The 40 L oil tank of a small hydraulic unit has its return and its suction near the same wall. Returning oil must take a detour, so that it can settle and lose air.

Datum: inside of the back wall, top of the floor.

- Inside: 574 mm wide, 474 mm from back to front, 175 mm high. Forty litres stand about 147 mm deep.
- The return enters through the lid, 107 mm from the back wall. The suction strainer sticks out of the back wall, 445 mm to the side of the return.
- Flow: 20 L/min. Keep the oil below 50 mm/s where it turns.
- Air above the oil must pass freely.
- The floor is 5 mm steel. The part goes in before the lid.
- 40 a year.

Both pipes are at the back, so a wall from the back toward the front sends the oil the long way round.

It is 380 mm long, which leaves a 94 mm gap at the front. At a depth of 147 mm that opening passes 20 L/min at about 24 mm/s, half of what is allowed.

Its height is 155 mm. A full tank stands 8 mm below its top edge, so no oil takes the short way over it, and 20 mm stay open under the lid for air.

The level is nearly the same on both sides, so the sheet carries almost no load. A plain rectangle of 3 mm S235, cut by laser, is enough and welds readily to the floor. It needs no folds or holes.

The model, in CadQuery:

```python
"""Tank baffle."""

import cadquery as cq

TANK_Y = (1890, 2370)
TANK_H = 175
TANK_T = 3
TANK_L = TANK_Y[1] - TANK_Y[0]
BAFFLE_GAP = 100

baffle = (
    cq.Workplane("XY")
    .box(TANK_T, TANK_L - BAFFLE_GAP, TANK_H - 20, centered=(True, False, False))
    .translate((0, BAFFLE_GAP - TANK_L, 0))
)

result = baffle
```
